Needed: 48,000 a year of the nose that carries one disposable pipette tip, sixteen to an instrument.

Heights are from the instrument's sole, on the fitting's axis. Below the sole the tip needs a taper of 1 in 15, from 1.7 mm diameter near the nose to 2.16 mm at the sole, about 7 mm long. Above, the fitting is held in a bar with a 2.25 mm hole from 6 to 12 mm height. It must come out downward for renewal, through a slot 2.9 mm wide.

A steel tube, 0.65 mm outside and 0.4 mm inside, runs through it from 2.5 mm below the sole to 15.5 mm above; an air hose is pushed on its upper end. The joint with the tube must be airtight.

Each tip goes on with up to 4 N and comes off with about 3 N, many thousands of times. Ethanol splashes occur.

Wear on a slim taper and an airtight joint with the tube decide this part. PEEK is hard-wearing and indifferent to ethanol. Moulded straight round the steel tube, it needs no glue, and at 48,000 a year the tool pays. Parting at the shoulder leaves the taper without a seam, which could leak.

The taper ends 7.2 mm below the sole, with a small lead-in for the tip. Below the tube a 0.5 mm bore leaves 0.6 mm of wall at the nose. Pushing on a tip loads that ring with 4 / 2.07 mm² = 1.9 MPa.

Above the sole the body widens to a 2.8 mm shoulder, which seats under the bar at 6 mm and still passes the 2.9 mm slot. The shank is a hexagon with its corners rounded at 2.35 mm. Only those six corners crush in the 2.25 mm hole, so the fitting presses in gently and can be drawn out. Its upper end is chamfered.

The model, in build123d:

```python
"""Tip fitting."""

from build123d import *

PROUD = 7.2
BAR_LOW = 6
BAR_HIGH = 12
CONE_END, CONE_SOLE, CONE_BORE = 1.7, 2.16, 0.5
SHOULDER = 2.8
SHANK = 2.35
NEEDLE = 0.65
NEEDLE_LOW = -2.5

with BuildPart() as fitting:  # moulded round its steel tube
    with BuildSketch(Plane.XZ):
        Polygon((CONE_BORE / 2, -PROUD), (CONE_END / 2 - 0.15, -PROUD), (CONE_END / 2, 0.3 - PROUD), (CONE_SOLE / 2, 0), (SHOULDER / 2, BAR_LOW - 1), (SHOULDER / 2, BAR_LOW),
                (SHANK / 2, BAR_LOW), (SHANK / 2, BAR_HIGH - 0.6), (SHANK / 2 - 0.2, BAR_HIGH), (NEEDLE / 2, BAR_HIGH), (NEEDLE / 2, NEEDLE_LOW), (CONE_BORE / 2, NEEDLE_LOW), align=None)
    revolve(axis=Axis.Z)
    with BuildSketch(Plane.XY.offset(BAR_LOW)):  # six corners that crush in the bar's hole
        Circle(SHANK)
        RegularPolygon(SHANK / 2 + 0.02, 6, mode=Mode.SUBTRACT)
    extrude(amount=BAR_HIGH - BAR_LOW, mode=Mode.SUBTRACT)

result = fitting.part
```
